Between two belt stages that turn a robot's tool runs a short upright shaft, 600 a year. Please design it. Heights are from its lower end.

- 0 to 16.5: drives a 5GT belt, 15 mm wide, which needs 16 teeth here.
- 16.5 to 20: a loose belt flange with a 12.1 mm bore.
- 20 to 28 and 37 to 45: 6001 bearings, 12 mm bore, with a loose spacer between.
- 45 to 59: an 80-tooth pulley, 10 mm bore, with a keyway for a 3 mm key.
- Both ends: a 2 mm disc with a 4.5 mm hole. The lower one guides the belt, and the upper one must clamp the pulley and both inner rings.

Torque peaks at 4.7 N m, and the lower belt then pulls 367 N. It reverses all day, in clean air, and must hold the tool's angle without play.

The 16 teeth are cut into the shaft itself, so the torque needs no second key that could work loose. The shaft is C45, turned, and ground where the bearings sit; grooves and keyway are milled, and it is blackened.

The belt pulls 15.75 mm below the middle of the lower bearing. That gives 367 × 15.75 = 5,780 N mm, or 34 MPa in the 12 mm journal. Even with belt tension doubling it, this is low for C45.

The journal is k5, 12.001 to 12.009 mm and drawn as 12.01, a light press in the bearings. It stops at 44.5 mm, half a millimetre short of the upper bearing's face, so the pulley presses on the inner ring and not on the shaft's step. The shaft ends at 58.5 mm, also half a millimetre short, so the disc clamps the pulley.

The 9.98 mm seat has a keyway 3 mm wide, 12 long and 1.8 deep. At 4.7 N m its flank sees 940 N over about 9 x 1.6 mm, or some 65 MPa. A key alone would leave play: a standard one may be 0.025 mm narrower than the keyway here and the one in the pulley, and these 0.05 mm at 5 mm radius would let the pulley rock by 0.6 degrees. Pulley and key are therefore fitted with a medium-strength retaining compound, on degreased faces and kept off the bearing. The upper disc's screw is tightened before the compound sets, so that the pulley still clamps the inner rings; afterwards the pulley comes off only with a puller. Even at 6 MPa, over some 370 mm² of the seat, the compound holds 11 N m. Each end has an M4 thread, 9 mm deep.

The model, in build123d:

```python
"""Intermediate shaft."""

import functools
import math
from build123d import *

LEAD_IN = 0.5
PRESS = 0.02
PITCH = {3: 0.5, 4: 0.7, 5: 0.8, 6: 1, 8: 1.25, 10: 1.5, 12: 1.75}  # ISO metric coarse
TAP_DRILL = {3: 2.5, 4: 3.3, 5: 4.2, 6: 5, 8: 6.8, 10: 8.5, 12: 10.2}
FLIP = Rot(180, 0, 0)


def polar(radius, angle, centre=(0, 0)):
    return centre[0] + radius * math.cos(math.radians(angle)), centre[1] + radius * math.sin(math.radians(angle))


NUT_NOSE = 20
SPLINE_NUT = dict(d=52, length=71, circle=44)
GT3 = dict(pitch=3, land=0.38, back=0.8, depth=1.17, tooth=0.85, root=0.88, mouth=0.25)  # allows a pull of 20 N a mm of width; the upper belt asks 128 at its peak
GT5 = dict(pitch=5, land=0.57, back=1.17, depth=1.97, tooth=1.44, root=1.51, mouth=0.48)  # allows 28 N a mm; the lower belt asks 181 for long, and 367 at its peak
FLANK_ANGLE, TIP_PLAY = 12, 0.02  # teeth and grooves have the same flanks; a tooth's tip stands this far off its groove's root
J4_SECOND_TEETH = (16, 48)
BEARING_6001 = (12, 28, 8, 17.1)
SPLINE_SEAT_Z = 16
IDLER_TOP = 32
SPLINE_PULLEY = dict(form=GT5, teeth=J4_SECOND_TEETH[1], nut=SPLINE_NUT, rim=(-7.5, 9), hub=14, hub_d=56)
IDLER_PULLEY_RIM = (3, 14)
IDLER_SEAT_D = 10
IDLER_KEY = (3, 12, 1.8)  # width, length and depth; key and pulley are fitted with retaining compound, which takes up their play
IDLER_KEY_FROM = 0.5
SPLINE_FACE_Z = SPLINE_SEAT_Z - NUT_NOSE
PINION_Z = (SPLINE_FACE_Z - SPLINE_PULLEY["rim"][1], SPLINE_FACE_Z - SPLINE_PULLEY["rim"][0])


def eased(points):
    """A profile in which (r, z, c) is a corner with a chamfer c."""
    out = []
    for before, here, after in zip(points[-1:] + points[:-1], points, points[1:] + points[:1]):
        for other in (before, after) if len(here) > 2 else ():
            share = here[2] / math.dist(here[:2], other[:2])
            out.append((here[0] + (other[0] - here[0]) * share, here[1] + (other[1] - here[1]) * share))
        out += [here] if len(here) == 2 else []
    return out


def turned(points):
    with BuildPart() as part:
        with BuildSketch(Plane.XZ):
            Polygon(*eased(points), align=None)
        revolve(axis=Axis.Z)
    return part.part


def above(points, z):
    """Places for screws and holes that go down from height z."""
    return [Pos(x, y, z) for x, y in points]


def below(points, z):
    """Places for screws and holes that go up from height z."""
    return [Pos(x, y, z) * FLIP for x, y in points]


def drill_depth(size, depth):
    return depth + 3 * PITCH[size]


@functools.cache
def tapped(size, depth):
    """A blind tapped hole."""
    core, end = TAP_DRILL[size] / 2, -drill_depth(size, depth)
    return turned([(0, 0), (size / 2, 0), (size / 2, -depth), (core, -depth), (core, end), (0, end - core * math.tan(math.radians(20)))])


def pitch_radius(form, teeth):
    return teeth * form["pitch"] / math.tau


def tip_radius(form, teeth):
    return pitch_radius(form, teeth) - form["land"]


def tooth_points(form, groove=False):
    """A belt's tooth or its groove, pointing from the pitch line toward -x: two flanks and the round between them."""
    r, land = form["root" if groove else "tooth"], -form["land"]
    centre = land - form["depth"] + r + (0 if groove else TIP_PLAY)
    x, y = polar(r, 90 + FLANK_ANGLE, (centre, 0))
    wide = y + (land - x) * math.tan(math.radians(FLANK_ANGLE))
    return [(land, -wide), (x, -y), (centre - r, 0), (x, y), (land, wide)]


@functools.cache
def toothed(pitch, teeth):
    """A pulley's section, with the grooves of the belt's own form; its first tooth stands on +x."""
    form = GT3 if pitch == GT3["pitch"] else GT5
    tip, (a, b, c, d, e) = tip_radius(form, teeth), tooth_points(form, groove=True)
    with BuildSketch() as groove:
        with BuildLine():
            ThreePointArc(b, c, d)
            Polyline(d, e, (0, 0), a, b)
        make_face()
    with BuildSketch() as plan:
        Circle(tip)
        with PolarLocations(pitch_radius(form, teeth), teeth, 180 / teeth):
            add(groove.sketch, mode=Mode.SUBTRACT)
        fillet([v for v in plan.vertices() if abs(math.hypot(v.X, v.Y) - tip) < 0.001 and abs(v.Y) > 0.001], form["mouth"])
    return plan.sketch


def teeth_on(form, teeth, z0, z1):
    return extrude(toothed(form["pitch"], teeth).moved(Pos(0, 0, z0)), amount=z1 - z0, dir=(0, 0, 1), mode=Mode.PRIVATE)


PINION_L, JOURNAL_END = PINION_Z[1] - PINION_Z[0], IDLER_TOP - PINION_Z[0]
SHAFT_L, IDLER_THREAD = JOURNAL_END + IDLER_PULLEY_RIM[1] - 0.5, 9


def idler_shaft_profile(rim):
    """The journal, k5, ends short of the upper bearing's face, so that the pulley clamps both inner rings."""
    journal, seat, step = BEARING_6001[0] / 2 + PRESS / 4, IDLER_SEAT_D / 2 - 0.01, JOURNAL_END - LEAD_IN
    return [(0, 0), (rim, 0), (rim, PINION_L), (journal, PINION_L), (journal, step, 0.3), (seat, step), (seat, SHAFT_L, LEAD_IN), (0, SHAFT_L)]


def key_shape(width, length):
    """A form A key to DIN 6885, along z from 0, standing on x = 0."""
    with BuildPart() as key:
        with BuildSketch(Plane.YZ):
            with Locations((0, length / 2)):
                SlotOverall(length, width, rotation=90)
        extrude(amount=width)
    return key.part


with BuildPart() as shaft:
    add(turned(idler_shaft_profile(pitch_radius(GT5, J4_SECOND_TEETH[0]))))
    add(teeth_on(GT5, J4_SECOND_TEETH[0], 0, SHAFT_L), mode=Mode.INTERSECT)
    with Locations(*above([(0, 0)], SHAFT_L), *below([(0, 0)], 0)):
        add(tapped(4, IDLER_THREAD), mode=Mode.SUBTRACT)
    with Locations((IDLER_SEAT_D / 2 - IDLER_KEY[2], 0, JOURNAL_END + IDLER_KEY_FROM)):
        add(key_shape(*IDLER_KEY[:2]), mode=Mode.SUBTRACT)

result = shaft.part
```
